Needed: 30 a year of a support for the safety scanner in the nose of an indoor driverless vehicle.

Take the top rear edge of the vehicle's low front rail as datum, y forward, z up, x = 0 on the centre line.

- The rail is a 40 mm square tube, from y = 0 to 40. Its corners are rounded to 7.5 mm, so its top is flat only from y = 7.5 to 32.5, and the datum edge is where its top and rear faces would meet. A skin panel stands at y = 40.
- The scanner weighs 0.9 kg. Its base covers x = ±50, y = −62 to 38, and has M5 threads, 10 mm deep, at x = ±35, y = −52 and −12.
- Its optical head, 55 to 100 mm above the base, must look through a slot in the skin from z = 55.5 to 105.5.
- Its cables leave to the rear, above the base.
- It must stay aligned when a fitter leans on the rear edge with 200 N.

The slot settles the thickness. With the scanner's base at z = t, its head spans t + 55 to t + 100, so t must lie between 0.5 and 5.5 mm. A 5 mm plate fits; 6 mm would hide the top of the head.

The plate is laser-cut S235, 120 × 100 mm. It laps the rail by 38 mm, 25 mm of it on the flat, for welding, and overhangs 62 mm to the rear. From the edge of the flat the lever is 69.5 mm, so a 200 N push on the rear edge gives 13.9 N m on a section modulus of 500 mm³, or 28 MPa, and no rib or fold is needed. It is 10 mm wider than the scanner on each side.

Four 5.5 mm holes take M5 screws from below. The front pair is 12 mm behind the rail, which leaves room for the screw heads.

CAD program (FreeCAD, mm):

```python
"""Scanner shelf. The origin is the middle of its underside, 12 mm behind the datum edge; y points forward and z up."""

import FreeCAD as App
import Part
from FreeCAD import Vector

UP = Vector(0, 0, 1)
CLEAR = {3: 3.4, 4: 4.5, 5: 5.5, 6: 6.6, 8: 9, 10: 11, 16: 17.5}
SCANNER_SCREWS = ((-35, -40), (35, -40), (-35, 0), (35, 0))
CHEEK_T = 5


def holes(points, d, depth, up=UP):
    """Holes into a face that looks along up."""
    return [Part.makeCylinder(d / 2, depth, p, -up) for p in points]


def on(points, z):
    return [Vector(x, y, z) for x, y in points]


def plate(w, h, t, r=3):
    box = Part.makeBox(w, h, t, Vector(-w / 2, -h / 2, 0))
    corners = [e for e in box.Edges if abs(e.CenterOfMass.z - t / 2) < 0.01]
    return box.makeFillet(r, corners)


shelf = plate(120, 100, CHEEK_T)
shelf = shelf.cut(holes(on(SCANNER_SCREWS, CHEEK_T), CLEAR[5], CHEEK_T))

result = shelf
Part.show(result)
```
